Housing for a greased pair of spur gears under a hollow reducer. It also carries the motor.

- Datum: reducer axis; z = 0 at the reducer's lower face, z up.
- Reducer: face 340 mm across, with a 286 mm spigot and O-ring reaching 10 mm down. Eleven M12 screws on a 312 mm circle, 30 degree pitch, come from below and hold it; the place on +x is vacant.
- Centre gear: 160 mm diameter, z from -62 to -37. The heads of its eight M6 screws hang below it to z = -68, within 116 mm diameter. Pinion: 60 mm diameter, axis at x = 105.
- Motor: hangs at x = 105, flange face at z = -92, 130 mm square, 110 mm pilot, four M8 on a 145 mm circle. 15 kg, 28.6 N m peak. It has a shaft seal of its own, which keeps grease out of it.
- A cable sleeve of 75 mm diameter turns in the middle.
- A position switch hangs beside the sleeve, on two M4 screws at x = -62, y = 8 and -8.
- Everything hangs inside a tube of 360 mm bore.
- Grease must stay in, and be renewable from below. 12 a year.

The tube leaves 360 mm, so the case is round, 356 mm outside and 92 mm high, turned from 6061 hollow bar. The load is light, and aluminium keeps the hanging weight down.

The inside is bored to 286.1 mm. This takes the reducer's spigot and O-ring and clears the pinion by 8 mm. The remaining 35 mm wall has room for the reducer's eleven screws, which clamp the case as well.

The floor is 27 mm thick, so the motor's M8 threads can be blind, 16 mm deep, and pass no grease. An O-ring groove round the 110.1 mm motor seat closes that joint. The 63 mm hole inside it lets the pinion through. In the middle, a well 124 mm across and 7 mm deep clears the centre gear's screw heads by 4 mm. Below it, a 95 mm seat holds a lip seal on the turning sleeve.

M6 and M10 holes in the floor take a grease nipple and a drain plug. Two M4 threads carry the switch. The motor's seat is milled after turning.

The part in build123d (millimetres):

```python
"""Gear case. Here z = 0 is its underside, 92 below the reducer's lower face."""

import math
from build123d import *

PITCH = {3: 0.5, 4: 0.7, 5: 0.8, 6: 1, 8: 1.25, 10: 1.5, 12: 1.75, 16: 2, 24: 3}
CORE = {3: 2.5, 4: 3.3, 5: 4.2, 6: 5, 8: 6.8, 10: 8.5, 12: 10.2, 16: 14, 24: 21}
CLEAR = {3: 3.4, 4: 4.5, 5: 5.5, 6: 6.6, 8: 9, 10: 11, 12: 13.5, 16: 17.5}
PLAY = 0.05  # a side, on pilots and in grooves that locate


def pm(*sizes):
    """Each size on both sides of the middle."""
    return sorted({s * k for s in sizes for k in (-1, 1)})


def grid(xs, ys):
    return [(x, y) for x in xs for y in ys]


def ring(radius, count, first=0, about=(0, 0)):
    turns = [math.radians(first + 360 * k / count) for k in range(count)]
    return [(about[0] + radius * math.cos(a), about[1] + radius * math.sin(a)) for a in turns]


SERVO = dict(side=130, flange=12, pilot=110, circle=145, bolt=8, shaft=28, out=55, key=(8, 3, 40), case=165, brake=50, encoder=35, rotor=70)
REDUCER_HOLES = ring(156, 12)[1:]
REDUCER_Z = 890
REDUCER_PILOT = 286
MOTOR_RING_R = 59.5
MODULE = 2.5
PINION_TEETH = 22
GEAR_TEETH = 62
GEAR_CENTRES = MODULE * (PINION_TEETH + GEAR_TEETH) / 2
CASE_Z = 798
CASE_FLOOR = 27
CASE_WELL = 20
GREASE_IN, GREASE_OUT = [(-80, 90)], [(-80, -90)]  # reached from below, up the lift tube
GEAR_CASE = [(40, 0, 1), (178, 0, 1), (178, REDUCER_Z - CASE_Z, 1), (REDUCER_PILOT / 2 + PLAY, REDUCER_Z - CASE_Z, 1), (REDUCER_PILOT / 2 + PLAY, CASE_FLOOR),
             (62, CASE_FLOOR, 1), (62, CASE_WELL), (47.5, CASE_WELL, 1), (47.5, CASE_WELL - 10), (40, CASE_WELL - 10)]
HOME_HOLES = grid([-62], pm(8))
DOWN = (0, 0, -1)
CUT = Mode.SUBTRACT


def outline(points, plane=Plane.XY):
    """A face through corners (u, v) or (u, v, radius)."""
    if sum(a[0] * b[1] - b[0] * a[1] for a, b in zip(points, points[1:] + points[:1])) < 0:
        points = points[::-1]
    corners = []
    for before, here, after in zip(points[-1:] + points[:-1], points, points[1:] + points[:1]):
        p, radius = Vector(here[:2]), here[2] if len(here) > 2 else 0
        a, b = (Vector(before[:2]) - p).normalized(), (Vector(after[:2]) - p).normalized()
        half = math.radians(a.get_angle(b)) / 2
        back = radius / math.tan(half)
        corners.append((p + a * back, p + (a + b).normalized() * (radius / math.sin(half) - radius), p + b * back) if radius else (p,))
    edges = []
    for corner, following in zip(corners, corners[1:] + corners[:1]):
        if len(corner) == 3:
            edges.append(Edge.make_three_point_arc(*corner))
        if (following[0] - corner[-1]).length > 1e-6:
            edges.append(Edge.make_line(corner[-1], following[0]))
    return Face(Wire(edges)).moved(Location(plane))


def box(u0, u1, v0, v1, radius=0):
    return [(u0, v0, radius), (u1, v0, radius), (u1, v1, radius), (u0, v1, radius)]


def centred(u, v, long, wide, radius=0):
    return box(u - long / 2, u + long / 2, v - wide / 2, v + wide / 2, radius)


def broken(profile):
    """A turned profile (r, z) with its chamfers (r, z, size) worked in."""
    points = []
    for before, here, after in zip(profile[-1:] + profile[:-1], profile, profile[1:] + profile[:1]):
        if len(here) == 2:
            points.append(here)
            continue
        for other in (before, after):
            share = here[2] / math.dist(here[:2], other[:2])
            points.append((here[0] + (other[0] - here[0]) * share, here[1] + (other[1] - here[1]) * share))
    return points


def half_section(profile):
    return outline(broken(profile), Plane.XZ)


def moved(points, by):
    return [(u + by[0], v + by[1]) for u, v in points]


def mouths(points, out):
    return [Location(Plane(origin=p, z_dir=out)) for p in points]


def under(points, z):
    return mouths([(x, y, z) for x, y in points], DOWN)


def bore(places, steps):
    """Cuts a hole of steps (radius, depth) at each mouth."""
    points = [(0, 0)] + [(r, -depth) for r, depth in steps] + ([(0, -steps[-1][1])] if steps[-1][0] else [])
    tool = Solid.revolve(outline(points, Plane.XZ), 360, Axis.Z)
    with Locations(*places):
        add(tool, mode=CUT)


def through(places, d, depth, chamfer=0):
    bore(places, ([(d / 2 + chamfer, 0), (d / 2, chamfer)] if chamfer else [(d / 2, 0)]) + [(d / 2, depth)])


def blind(places, d, depth, pilot, deeper):
    bore(places, [(d / 2, 0), (d / 2, depth), (pilot / 2, depth), (pilot / 2, depth + deeper), (0, depth + deeper + 0.3 * pilot)])


def tapped(places, d, depth):
    blind(places, d, depth, CORE[d], 3 * PITCH[d])


def groove(places, radius, cord):
    """A face groove for an O-ring: a fifth squeezed, three quarters filled."""
    tool = Solid.revolve(outline(centred(radius, -0.39 * cord, 1.35 * cord, 0.78 * cord), Plane.XZ), 360, Axis.Z)
    with Locations(*places):
        add(tool, mode=CUT)


def servo_holes(size):
    return ring(size["circle"] / 2, 4, 45)


motor = [(GEAR_CENTRES, 0)]
with BuildPart() as part:
    revolve(half_section(GEAR_CASE), Axis.Z)
    through(under(motor, 0), SERVO["pilot"] + 2 * PLAY, 4, 0.5)
    through(under(motor, 0), 63, CASE_FLOOR)
    through(under(REDUCER_HOLES, 0), CLEAR[12], REDUCER_Z - CASE_Z)
    groove(under(motor, 0), MOTOR_RING_R, 3)
    tapped(under(moved(servo_holes(SERVO), motor[0]), 0), 8, 16)
    through(under(GREASE_IN, 0), 6, CASE_FLOOR)
    through(under(GREASE_OUT, 0), 10, CASE_FLOOR)
    tapped(under(HOME_HOLES, 0), 4, 10)

result = part.part
```
